The rotating shell of a drone motor joins magnets, shaft and propeller, turns at up to 5,250 rpm and is the windings' only source of cooling air. Heights are above the fixed housing's top face. Inside go a magnet ring of 69 mm outside diameter from 4 to 21 mm, windings that reach 22.5 mm, and a 15.6 mm wave spring that stands on the upper bearing's inner ring at 22 mm and must be pressed to 1.5 mm. The shaft has a 12.5 mm seat and a 14 mm head whose underside is at 29 mm; the propeller's hub sits at that height on four M3 screws on a 20 mm circle. Thrust is 99 N and peak torque 3.7 N m. The finished rotor has to be balanced. Rain must not fall in from above. Yearly need: 800.

Magnet seat and shaft bore must run true together, so rim, seat and bore are turned in one chucking from 6061-T6. The wall round the magnet ring is 1.45 mm. The 12.47 mm bore presses on the shaft, and its inner face at 23.5 mm sets the spring.

Cooling is cut into the crown. Eight vanes, 5 mm wide, stand between milled pockets. Air enters through the 2 mm gap under the skirt, π × 69 × 2 = 430 mm², rises between the windings and leaves by eight windows 3 mm high. The crown above them is closed, and its 75 mm rim overhangs the windows to throw rain clear.

The windows leave eight ties about 4 mm wide at the outside. Peak torque puts 3.7 / 0.035 = 106 N on all of them together. Four vanes carry M3 holes at 32 mm radius, where set screws of different length balance the rotor.

The part in build123d (millimetres):

```python
"""Bell. The fixed housing's top face lies at z = 12, so z is 12 more than the height above that face."""

import math
from build123d import *

HUB_PCD = 20
RING_D, RING_Z, RING_H = 69, 16, 17
BELL_D, BELL_RIM_D, BELL_BOTTOM, BELL_CEILING, BELL_TOP, BELL_SEAT_D = 72, 75, 14, 35.5, 41, 28
VANES, VANE_W, VANE_RS, VANE_CORNER, VENT_Z, VENT_R, VENT_SAW_D = 8, 5, (15, 32.5), 3.1, (34, 37), 30, 40
BALANCE_R = 32
SHAFT_SEAT = 12.5
BELL_BORE = SHAFT_SEAT - 0.03
BELL_OUTSIDE = [(BELL_D - 0.6, BELL_BOTTOM), (BELL_D, BELL_BOTTOM + 0.3), (BELL_D, VENT_Z[1]), (BELL_RIM_D, VENT_Z[1]), (BELL_RIM_D, 38.5), (BELL_RIM_D - 1.4, 39.2), (BELL_SEAT_D, BELL_TOP)]
BELL_INSIDE = [(RING_D + 0.7, BELL_BOTTOM), (RING_D + 0.1, BELL_BOTTOM + 0.3), (RING_D + 0.1, RING_Z + RING_H), (RING_D - 3, RING_Z + RING_H), (RING_D - 3, BELL_CEILING), (BELL_BORE, BELL_CEILING), (BELL_BORE, BELL_TOP)]
UP = (Align.CENTER, Align.CENTER, Align.MIN)


def circle_of(radius, count, start=0):
    return [(radius * math.cos(math.radians(start + 360 * k / count)), radius * math.sin(math.radians(start + 360 * k / count))) for k in range(count)]


def turned(outline, axis=Axis.Z, mode=Mode.ADD):
    """Revolves an outline of (diameter, place along the axis)."""
    with BuildSketch(Plane.XZ) as section:
        Polygon(*[(d / 2, s) if axis == Axis.Z else (s, d / 2) for d, s in outline], align=None)
    revolve(section.sketch, axis, mode=mode)


def hole(at, along, d, depth, point=False):
    """A hole from a point along a direction, flat-bottomed or ending in the drill's point."""
    with Locations(Plane(at, z_dir=along)):
        Cylinder(d / 2, depth, align=UP, mode=Mode.SUBTRACT)
        if point:
            with Locations((0, 0, depth)):
                Cone(d / 2, 0, 0.3 * d, align=UP, mode=Mode.SUBTRACT)


def fan_pockets():
    """The hollows between the vanes under the crown."""
    with BuildSketch() as pockets:
        Circle(VANE_RS[1])
        Circle(VANE_RS[0], mode=Mode.SUBTRACT)
        with PolarLocations(0, VANES // 2, angular_range=180):
            Rectangle(BELL_D, VANE_W, mode=Mode.SUBTRACT)
        fillet(pockets.vertices(), VANE_CORNER)
    return pockets.sketch


def balance_holes():
    return circle_of(BALANCE_R, VANES // 2, 360 / VANES)


with BuildPart() as part:
    turned(BELL_OUTSIDE + BELL_INSIDE[::-1])
    extrude(fan_pockets(), VENT_Z[1], dir=(0, 0, 1), mode=Mode.SUBTRACT)
    with BuildSketch(Plane.XY.offset(VENT_Z[0])):
        with PolarLocations(VENT_R + VENT_SAW_D / 2, VANES, 180 / VANES):
            Circle(VENT_SAW_D / 2)
    extrude(amount=VENT_Z[1] - VENT_Z[0], mode=Mode.SUBTRACT)
    for x, y in circle_of(HUB_PCD / 2, 4) + balance_holes():
        hole((x, y, BELL_TOP), (0, 0, -1), 3, BELL_TOP - VENT_Z[0])

result = part.part
```
